Each of the four wheel units under a robot's base should give a little, so that all wheels stay on an uneven concrete floor. Design the cushion between unit and chassis.

Datum: the wheel's steering axis, y toward the middle of the base. The unit's top plate is 104 mm wide and runs from y −52 to +97, with clipped corners. The chassis plate lies flat above it, 4 mm away. Four 8 mm pins cross the gap at x ±42, y −24 and +46. They locate the unit sideways and let it rise. A 48 mm square motor passes through at y 67.5, in a 54 mm window. A cable passes on the axis through a 30 mm hole.

The wheel's load is 770 N on average and 1,550 N at worst. Dry and indoors. 80 a year.

The cushion has to fill a flat 4 mm gap and spring back for years, so I cut it from 4 mm microcellular polyurethane sheet with a compression modulus of about 0.6 MPa. A simple knife die is enough, and no mould is needed.

It follows the top plate's outline to use all the area there is. After the openings about 10,000 mm² remain, so the worst load gives 1,550 / 10,000 = 0.15 MPa.

Solid rubber would be far too stiff to keep all wheels on the floor. It yields only by bulging at its edges, and this pad has about 740 mm of edge, 4 mm high: a shape factor of 10,000 / (740 × 4) = 3.4. Gripped between the plates, even soft rubber of 40 Shore A then acts like 30 MPa, and the worst load would press it in by only 0.15 / 30 × 4 = 0.02 mm.

The polyurethane yields into its own pores and needs no room to bulge. The average load, 770 / 10,000 = 0.077 MPa, then presses it in by 0.077 / 0.6 × 4 = 0.5 mm, and the worst by 1 mm. One wheel can so stand about 4 × 0.5 = 2 mm out of the plane of the others before any lifts. The sheet's give is still to be tested.

The motor's opening is 54 mm wide and runs out through the inner edge. Closed, it would leave a strip of only 2.5 mm there, which would tear.

The pin holes are 8.2 mm, so the pad stays in place without gripping the pins. The cable hole matches the chassis at 30 mm.

The part in FreeCAD (millimetres):

```python
"""Steering pad. x and y are measured from the steering axis, z from the floor: the pad lies at z 224 to 228."""

import FreeCAD as App
import Part
from FreeCAD import Vector

UPPER_Z = 228
MAIN_T = 8
STEER_MODULE = 1.5
STEER_TEETH = 72
PINION_TEETH = 18
STEER_CENTRES = STEER_MODULE * (STEER_TEETH + PINION_TEETH) / 2
STEER_PAD_T = 4  # microcellular polyurethane sheet, compression modulus about 0.6 MPa; solid rubber is too stiff
LONG_PIN = (8, MAIN_T + STEER_PAD_T, 6, 8)  # a shoulder screw: diameter, length, thread and its length


def pad(points, r, start, end):
    """Extrudes a closed outline through (x, y) along z, its corners rounded to r."""
    corners = [Vector(x, y, start) for x, y in points]
    solid = Part.Face(Part.makePolygon(corners + corners[:1])).extrude(Vector(0, 0, end - start))
    upright = [e for e in solid.Edges if e.BoundBox.ZLength > (end - start) / 2]
    return solid.makeFillet(r, upright)


def rect(x0, x1, y0, y1):
    return [(x0, y0), (x1, y0), (x1, y1), (x0, y1)]


STEER_HANG = [(sx * 42, y) for sx in (1, -1) for y in (-24, 46)]
HANG_HOLE = LONG_PIN[0] + 0.2

STEER_PLATE_OUTLINE = [(-52, -34), (-22, -52), (22, -52), (52, -34), (52, 60), (28, 97), (-28, 97), (-52, 60)]

bottom = UPPER_Z - STEER_PAD_T
plate = pad(STEER_PLATE_OUTLINE, 10, bottom, UPPER_Z)

# the cutters stand 1 mm proud of both faces
notch = pad(rect(-27, 27, STEER_CENTRES - 27, 120), 8, bottom - 1, UPPER_Z + 1)
bore = Part.makeCylinder(30 / 2, STEER_PAD_T + 2, Vector(0, 0, bottom - 1))
hang_holes = [Part.makeCylinder(HANG_HOLE / 2, STEER_PAD_T + 2, Vector(x, y, bottom - 1)) for x, y in STEER_HANG]

result = plate.cut([notch, bore] + hang_holes)
Part.show(result)
```
